- Right-hand upright of a glazed cabinet door, 200 × 330 mm; the door weighs 0.43 kg and hangs from this piece.
- Rails meet it at 45°: 23 wide, 12 thick, two-step bead on the inner edge, rebate 5 wide behind a 5 mm lip.
- Pane: 162 × 292 × 2.
- Hinges: butts 24 long, 18 wide when open flat, 3.4 thick over the knuckle, leaves of 1. Centres are 61 and 278 above the door's foot.
- The pins stand 1.7 outside the door's edge. Shut, the door's back is 1.5 from the case, and the case leaf lies on the case's surface.
- Hinge screws 2 × 8, placed 8 above and below each centre and 6.5 in from the pin.
- Dry rooms; 5,000 a year.

The hinges take little force: 4.2 N × 102 / 217 gives about 2 N out at the top and in at the bottom. Fit matters more. A shut hinge is 3.4 mm thick and the gap is 1.5 mm, so the back of the stile has to give up 1.9 mm.

I rout two recesses of that depth, 25 mm long and 7.8 mm in from the edge, which leaves 0.5 mm round each leaf. Their inner corners keep a 2 mm cutter radius. Beneath them 10.1 mm of wood remains, enough for pilots 1.4 mm wide and 7.5 mm deep that do not reach the show face.

The rest is the rails' moulding in maple, 330 mm long and mitred at both ends, with the grain along it. The bead and the glass rebate then run round the corners unbroken.

The part in CadQuery (millimetres):

```python
"""Door hinge stile.

x runs up the stile from its middle, 165 above the door's foot; y runs in from the hinge edge; z points out of the show face, which is at z = 0.
"""

import cadquery as cq

PAD_T = 2
BASE_T = 12
FLOOR = PAD_T + BASE_T
FRAME_W, FRAME_T, FLAT, QUIRK, FRAME_BEAD, EASE = 23, 12, 18, 0.8, 1.4, 1
LIP = 5  # in front of the glass
DOOR_H, DOOR_GAP, SHUT_GAP = 330, 1.5, 1.5
DOOR_Z = FLOOR + DOOR_GAP + DOOR_H / 2
HINGE_L = 24
HINGE_W = 18
KNUCKLE = 3.4
HINGE_PROUD = 1.7
HINGE_Z = (DOOR_Z - 104, DOOR_Z + 113)
HINGE_SCREW_X, HINGE_SCREW_Z, RECESS_ROOM, RECESS_R = 6.5, 8, 0.5, 2
RECESS = KNUCKLE - SHUT_GAP
FINE_PILOT = 1.4
FINE_PILOT_L = 7.5
HINGE_HOLES = [
    (z - DOOR_Z + step, HINGE_SCREW_X - HINGE_PROUD)
    for z in HINGE_Z
    for step in (-HINGE_SCREW_Z, HINGE_SCREW_Z)
]


def frame_section(length):
    """Across a member, in (y, z)."""
    between = (FLAT + FRAME_W) / 2
    return (
        cq.Workplane("YZ", origin=(-length / 2, 0, 0))
        .moveTo(0, 0)
        .lineTo(FLAT, 0)
        .lineTo(FLAT, -QUIRK)
        .lineTo(between - FRAME_BEAD, -QUIRK)
        .tangentArcPoint((FRAME_BEAD, -FRAME_BEAD), relative=True)
        .lineTo(FRAME_W - FRAME_BEAD, -QUIRK - FRAME_BEAD)
        .tangentArcPoint((FRAME_BEAD, -FRAME_BEAD), relative=True)
        .lineTo(FRAME_W, -LIP)
        .lineTo(FLAT, -LIP)
        .lineTo(FLAT, -FRAME_T)
        .lineTo(0, -FRAME_T)
        .close()
    )


def mitred(length):
    mitres = (
        cq.Workplane("XY")
        .polyline([(-length / 2 - 1, -1), (length / 2 + 1, -1), (0, length / 2)])
        .close()
        .extrude(2 * FRAME_T, both=True)
    )
    return (
        frame_section(length)
        .extrude(length)
        .edges("|X and <Y and >Z")
        .fillet(EASE)
        .intersect(mitres)
    )


# the shut hinges lie in these recesses
recesses = (
    cq.Workplane("XY", origin=(0, 0, -FRAME_T))
    .pushPoints([(z - DOOR_Z, 0) for z in HINGE_Z])
    .rect(HINGE_L + 2 * RECESS_ROOM, HINGE_W - 2 * HINGE_PROUD + 2 * RECESS_ROOM)
    .extrude(RECESS)
    .edges("|Z")
    .fillet(RECESS_R)
)

pilots = (
    cq.Workplane("XY", origin=(0, 0, RECESS - FRAME_T))
    .pushPoints(HINGE_HOLES)
    .circle(FINE_PILOT / 2)
    .extrude(FINE_PILOT_L)
)

result = mitred(DOOR_H).cut(recesses).cut(pilots)
```
